- Seals the joint between the two halves of an electronics box, and round a tube that passes through it.
- Datum: the tube's axis.
- Box outline: 122 × 88 mm with 10 mm corners, its top edge 23 mm above the datum. Walls 1.2 mm thick.
- Closed, the two rims stand 1.5 mm apart: the lid's lies in the plane of the tube's axis, the base's 1.5 mm from it on the wearer's side. The rims are flat, and the gasket is glued to the base's.
- Tube: 20 mm diameter, through both short sides, each in a 23 mm opening. One tube end is free during assembly.
- Six small tapping screws into plastic close the box, so the closing force must stay low.
- Splash from all sides, IP54; outdoors for years.
- 5,000 a year.

The places that would leak are the four where the flat joint meets the round tube. So I make frame and tube seals one piece: a rectangular ring with a collar at each end, slipped over the tube's free end before the box is closed. Nothing has to be butted there.

The section is 1.8 mm square. Between the rims it is pressed to 1.5 mm, a squeeze of 17%. The collars are 19.7 mm inside and 23.3 mm outside, so between the tube and its opening they get the same squeeze.

Screws in plastic can't pull hard, so the rubber is soft, 30 Shore. EPDM stands up to sun and rain. It is compression moulded, with a side core through each collar. The frame is wider than the 1.2 mm wall, so a small shift doesn't open the seal.

The part in CadQuery (millimetres):

```python
"""Box gasket. A frame with two collars round the tube. X is the tube's axis, Y points up and Z toward the lid."""

import cadquery as cq

REAR_TUBE = (20, 1, 148)
BOX_W = 122
BOX_TOP = 23
BOX_BOTTOM = -65
BOX_R = 10
GASKET_T = 1.8
GASKET_ROOM = 1.5
PACK_Y = (BOX_TOP + BOX_BOTTOM) / 2


def saddle(room=GASKET_ROOM):
    """The tube, with room round it; a negative room makes it thinner."""
    return cq.Workplane("YZ").circle(REAR_TUBE[0] / 2 + room).extrude(BOX_W, both=True)


squeeze = (GASKET_T - GASKET_ROOM) / 2
frame = cq.Workplane("XY", origin=(0, PACK_Y, squeeze))
opening = (
    frame.rect(BOX_W - 2 * GASKET_T, BOX_TOP - BOX_BOTTOM - 2 * GASKET_T)
    .extrude(-GASKET_T)
    .edges("|Z")
    .fillet(BOX_R - GASKET_T)
)
collars = (
    cq.Workplane("YZ", origin=(BOX_W / 2, 0, 0))
    .circle(REAR_TUBE[0] / 2 + GASKET_ROOM + squeeze)
    .extrude(-GASKET_T)
    .mirror("YZ", (0, 0, 0), union=True)
)
gasket = (
    frame.rect(BOX_W, BOX_TOP - BOX_BOTTOM)
    .extrude(-GASKET_T)
    .edges("|Z")
    .fillet(BOX_R)
    .cut(opening)
    .union(collars)
    .cut(saddle(-squeeze))
)

result = gasket
```
